Inside a drone's wing, something must support the skins round the front mounting bolt and hold the two dowels that locate the wing on the body.

Datum: the wing's flat underside, at the leading edge on the centreline. The bolt runs upright in a metal sleeve of 12 mm outside diameter, 60 mm aft; the sleeve takes the bolt's preload. It is a plain tube, glued into this part, and ends 27.7 mm up, where the bolt's 10.5 mm head sits on it. The dowels are 8 × 20 mm, 60 mm aft and 32 mm to each side. They stand 8 mm out below the wing and reach 12 mm up into it. Behind is the spar's front face, 73.9 mm aft. The lower skin's inner face is 0.8 mm up; the upper one is at about 33 mm, 50 mm aft, and 34.6 mm at the spar. Foam begins 41 mm to each side.

Rotor torque can yaw the wing with 7 N m. Rotor thrust can lift the wing against the bolt's head with about 870 N: the two front rotors pull 106 N each, 775 mm ahead of the rear wing bolt, which is 188 mm behind this one. One per aircraft, 100 a year, as light as you can make it.

7 N m across dowels 64 mm apart is about 110 N on each. That load comes in below the wing, about 10 mm from the middle of the 11 mm engaged length, so the bearing pressure peaks at about 8 MPa. Nylon will do, and metal would be dead weight. Powder-printed PA12 also follows the wing's curved upper skin without a special cutter.

The 870 N pass from the sleeve into the block by glue alone, as the bolt's head is narrower than the hole. Over 27 mm of 12 mm tube that is about 0.9 MPa. Toughened epoxy on roughened PA12 bears several times as much, but nothing else holds the wing's front down. So each sleeve must be pulled downward with 1.3 kN, half as much again, before the upper skin goes on.

The block is 80 mm wide and runs from 50 mm aft to the spar, filling the height between the skins less a glue line. A central column with a 12.1 mm hole holds the sleeve with about 3 mm of wall each side. The dowel holes are 8.3 mm: the extra is for adhesive, so that a jig and not the print sets the dowels' position. Powder-printed holes tend to come out a tenth or two tight, so all three are drilled out to size.

Most of the rest is open. Passages run fore and aft through the block, leaving a floor about 3 mm thick, a roof under the upper skin, 3 mm end walls and a 14 mm high seat round each dowel. They also let loose powder out.

The part in build123d (millimetres):

```python
"""Front bolt block. It fills the wing round the front bolt's sleeve."""

import math
from dataclasses import dataclass
from build123d import *

PORT, STARBOARD = UPPER, LOWER = SIDES = (1, -1)
BOND = 0.1
PLY = 3
WING_FOIL = (((0, 0.028), (0, 0.075), (0.08, 0.125), (0.3, 0.13), (0.55, 0.1044), (0.75, 0.058)),
             ((0, 0.028), (0, 0.004), (0.06, 0), (0.16, 0)))  # flat-bottomed, 12% thick


@dataclass(frozen=True)
class Panel:
    """A straight-tapered flying surface along x, with its hinge line, control surface and servo hatch."""
    foil: tuple
    start: float
    end: float
    chords: tuple  # at x = 0 and at the end
    sweep: float  # of the leading edge at the end, mm
    skin: float
    level: float  # height of the trailing edge's middle
    hinge: tuple = (241, 0, 0)  # y at x = 0, z, sweep in degrees
    horn: float = 0  # x of the pushrod
    flap: tuple = ()  # ends of the control surface, along the hinge from the pushrod
    knuckles: tuple = ()  # likewise
    hatch: tuple = ()  # x, y, width, length

    def edge(self, x):
        return self.sweep * x / self.end

    def chord(self, x):
        return self.chords[0] + (self.chords[1] - self.chords[0]) * x / self.end

    def trailing(self, x):
        return self.edge(x) + self.chord(x)

    def hinge_y(self, x):
        return self.hinge[0] + x * math.tan(math.radians(self.hinge[2]))

    def hinge_frame(self, side=PORT):
        return Pos(side * self.horn, self.hinge_y(self.horn), self.hinge[1]) * Rot(0, 0, side * self.hinge[2])

    def nose(self, x, face, depth, t):
        """The point (y, z) at t of the curved part, that deep under the surface."""
        c = self.chord(x)
        points = [complex(self.edge(x) + u * c, self.level + h * c + face * (self.skin + BOND / 2) * (k > 0))
                  for k, (u, h) in enumerate(self.foil[face < 0])]
        while len(points) > 2:
            points = [a + (b - a) * t for a, b in zip(points, points[1:])]
        way = points[1] - points[0]
        point = points[0] + way * t - 1j * face * depth * way / abs(way)
        return point.real, point.imag

    def height(self, x, y, face, depth=0):
        y0, z0 = self.nose(x, face, depth, 1)
        if y >= y0:
            z1 = self.level + face * (self.skin + BOND / 2 - depth)
            return z0 + (z1 - z0) * (y - y0) / (self.trailing(x) - y0)
        low, high = 0, 1
        for _ in range(30):
            t = (low + high) / 2
            low, high = (t, high) if self.nose(x, face, depth, t)[0] < y else (low, t)
        return self.nose(x, face, depth, t)[1]

    def inside(self, x, y, face):
        """Where a piece ends that is bonded to the skin."""
        return self.height(x, y, face, self.skin + BOND)


JOINT_X = 845
CENTRE = Panel(WING_FOIL, -JOINT_X, JOINT_X, (305, 305), 0, 0.8, 0.85)
SPAR_Y, SPAR_SLOT = 80, 6.2  # the spar's middle, and the gap between its two webs
SPAR_W = SPAR_SLOT + 2 * PLY
WING_BOLTS, WING_DOWEL_X, DOWEL_D = (60, 248), 32, 8
BOLT_SLEEVE = (12, 2.5)
ON = (Align.CENTER, Align.CENTER, Align.MIN)
Z = Vector(0, 0, 1)


def peg(at, along, d, length, mode=Mode.ADD):
    with Locations(Plane(at, z_dir=along)):
        Cylinder(d / 2, length, align=ON, mode=mode)


def bore(at, along, d, depth, lead_in=0):
    peg(at, along, d, depth, Mode.SUBTRACT)
    if lead_in:
        with Locations(Plane(at, z_dir=along)):
            Cone(d / 2 + lead_in, d / 2, lead_in, align=ON, mode=Mode.SUBTRACT)


def block(xs, ys, zs, mode=Mode.ADD):
    with Locations(tuple(sum(ends) / 2 for ends in (xs, ys, zs))):
        Box(*(abs(b - a) for a, b in (xs, ys, zs)), mode=mode)


def foil_wire(panel, x, first, second, until=None):
    """A closed section between two lines (face, depth): forward along the first, and aft along the second."""
    until, edges = until or panel.trailing(x), []
    for way, (face, depth) in ((-1, first), (1, second)):
        curve = [Vector(x, *panel.nose(x, face, depth, k / 16)) for k in range(17)]
        straight = [curve[-1], Vector(x, until, panel.height(x, until, face, depth))]
        edges += [Edge.make_spline(curve[::way], parameters=list(range(17))), Edge.make_line(*straight[::way])][::way]
    if (edges[1] @ 1 - edges[2] @ 0).length > 1e-6:
        edges.insert(2, Edge.make_line(edges[1] @ 1, edges[2] @ 0))
    return Wire([*edges, Edge.make_line(edges[-1] @ 1, edges[0] @ 0)])


def foil_body(panel, ends, depth=0, short=0):
    """The whole section, that deep under the surface, and that far short of the trailing edge."""
    return Solid.make_loft([foil_wire(panel, x, (UPPER, depth), (LOWER, depth), panel.trailing(x) - short) for x in ends], True)


with BuildPart() as piece:
    add(foil_body(CENTRE, (-WING_DOWEL_X - 8, WING_DOWEL_X + 8), CENTRE.skin + BOND, 14))
    block((-50, 50), (WING_BOLTS[0] - 10, SPAR_Y - SPAR_W / 2), (-1, 50), Mode.INTERSECT)
    bore((0, WING_BOLTS[0], 0), Z, BOLT_SLEEVE[0] + BOND, 50)
    for side in SIDES:
        bore((side * WING_DOWEL_X, WING_BOLTS[0], 0), Z, DOWEL_D + 3 * BOND, 12)  # the dowels are bonded in a jig
        block((side * 9, side * 25), (0, 100), (4, 28), Mode.SUBTRACT)
        block((side * 9, side * 37), (0, 100), (15, 28), Mode.SUBTRACT)

result = piece.part
```
